A robot's waist turns more than a full circle and still needs a hard end stop. A pin on the turning column tips this lever from one side to the other on each pass, and at the end of travel the lever must hold the pin.

Datum: the lever's pivot, y up, x sideways. It swings on a fixed 65.06 mm pin, in a 61 mm gap. The column's pin is 60 mm thick, runs on a 320 mm radius and ends at y = 162. When it must stop, its centre is 36 mm past the pivot. The lever then rests on a polyurethane buffer, 80 mm long, centred at x = ±95 with its face at y = 16. Solid metal at x = ±141 to 160 catches it 17° later.

The drive pushes with 28 kN. A crash gives an estimated 200 kN with a bag and 330 kN with full load; inspection follows. Dusty and wet. One per robot, 500 a year.

The outline does all the work, so the lever is flame-cut from 60 mm wear steel of 450 HB and only its pivot hole is bored. Two 8 mm holes through the wings hold it to the machine's table for that. At 60 mm it has 0.5 mm on each side in the gap. But plate this thick may come more than 1 mm over size, and the lever would then jam: any that measures over 60.5 mm must be milled or ground to 60 mm before it is bored. The 65.3 mm bore turns freely on the pin.

It is a hammer with two horns of 15 mm radius, 226 mm from the pivot. At the buffer it leans 29.6° and the horn touches the column's pin 49 mm above the tip. When the buffer is crushed by 17° more, the horn is still 16 mm above the tip, so the pin can't slip over. The head is undercut to clear that tip. Two wings reach 156 mm out and land flat, first on the buffer, then on the metal.

The neck is the weak section, 40 mm wide. At 200 kN it bends under 200 kN × 59 mm = 11.8 kN·m, or about 740 MPa, which this steel holds. At 330 kN it begins to yield, and the lever is replaced.

The part in FreeCAD (millimetres):

```python
"""Stop lever."""

import math
import FreeCAD as App
import Part
from FreeCAD import Vector

LIMITS = {"A1": (-185, 185), "A2": (-140, -5), "A3": (0, 155), "A5": (-125, 30), "A6": (-350, 350)}
TOOLING_D = 8  # holes by which the lever is screwed to the machine's table
OVERRUN = 1.5  # a buffer is met this many degrees past the range
TOGGLE_Z = 96
TOGGLE_T = 60
TOGGLE_L, TOGGLE_HORN, TOGGLE_SPREAD = 226, 15, 8.5  # pivot to horn, the horn's radius, and its angle from the middle
TOGGLE_HUB, TOGGLE_WING, TOGGLE_NECK, TOGGLE_UNDERCUT = 52, 156, (20, 160, 25), 38  # the neck: half width, foot, radius
WAIST_BUFFER_H = 70
WAIST_BUFFER_Z = 42
STOP_PIN_R = 320
STOP_PIN_D = 65
STOP_PIN_NOSE = 60
STOP_PIN_REACH = STOP_PIN_R * math.sin(math.radians(LIMITS["A1"][1] + OVERRUN - 180)) + STOP_PIN_NOSE / 2
TOGGLE_LEAN = math.degrees(math.asin((STOP_PIN_REACH + TOGGLE_HORN) / TOGGLE_L)) + TOGGLE_SPREAD


def polar(radius, angle):
    return radius * math.cos(math.radians(angle)), radius * math.sin(math.radians(angle))


def outline(points):
    """A face through corners (x, y, radius)."""
    corners = [Vector(x, y, 0) for x, y, _ in points]
    bends = []
    for i, (_, _, radius) in enumerate(points):
        corner = corners[i]
        if not radius:
            bends.append([corner])
            continue
        back = (corners[i - 1] - corner).normalize()
        ahead = (corners[(i + 1) % len(corners)] - corner).normalize()
        half_angle = back.getAngle(ahead) / 2
        length = radius / math.tan(half_angle)
        middle = corner + (back + ahead).normalize() * (radius / math.sin(half_angle) - radius)
        bends.append([corner + back * length, middle, corner + ahead * length])
    edges = []
    for i, bend in enumerate(bends):
        edges.append(Part.LineSegment(bends[i - 1][-1], bend[0]).toShape())
        if len(bend) == 3:
            edges.append(Part.Arc(*bend).toShape())
    return Part.Face(Part.Wire(edges))


def seat(d, depth, top, lead=1):
    """A bore with a lead-in."""
    bore = Part.makeCylinder(d / 2, depth - lead, Vector(0, 0, top - depth))
    return bore.fuse(Part.makeCone(d / 2, d / 2 + lead, lead, Vector(0, 0, top - lead)))


WING_RISE = WAIST_BUFFER_Z + WAIST_BUFFER_H - TOGGLE_Z  # of a wing's face above the pivot
TOGGLE_BORE = STOP_PIN_D + 0.3
TOGGLE_TOOLING = [Part.makeCylinder(TOOLING_D / 2, TOGGLE_T, Vector(x, 95, 0)) for x in (-90, 90)]


def toggle_blank():
    """The horns are undercut to clear the stop pin's tip."""
    lean = App.Rotation(Vector(0, 0, 1), TOGGLE_LEAN)
    wing = []
    for x, y, r in ((40, 0, 0), (TOGGLE_WING, 0, 2), (TOGGLE_WING - 6, 28, 10)):
        p = lean.multVec(Vector(x, WING_RISE + y, 0))
        wing.append((p.x, p.y, r))
    (x, y), (neck, _, radius), slope = polar(TOGGLE_L, 90 - TOGGLE_SPREAD), TOGGLE_NECK, math.radians(TOGGLE_UNDERCUT)
    corner, top = x + TOGGLE_HORN / math.tan(slope / 2), y + TOGGLE_HORN
    half = [*wing, TOGGLE_NECK, (neck, top - (corner - neck) * math.tan(slope), radius), (corner, top, TOGGLE_HORN)]
    blank = outline(half + [(-u, v, r) for u, v, r in reversed(half)]).extrude(Vector(0, 0, TOGGLE_T))
    # the hub's seam is turned into the neck
    hub = Part.makeCylinder(TOGGLE_HUB, TOGGLE_T).rotated(Vector(0, 0, 0), Vector(0, 0, 1), 90)
    blank = blank.fuse(hub).removeSplitter()
    # the upright edges where the wings meet the hub
    edges = [e for e in blank.Edges
             if abs(e.CenterOfMass.z - TOGGLE_T / 2) < 0.01 and e.CenterOfMass.y < TOGGLE_HUB
             and abs(e.Length - TOGGLE_T) < 0.01]
    return blank.makeFillet(3, edges)


lever = toggle_blank()
lever = lever.cut(seat(TOGGLE_BORE, TOGGLE_T, TOGGLE_T))
for hole in TOGGLE_TOOLING:
    lever = lever.cut(hole)

result = lever
Part.show(result)
```
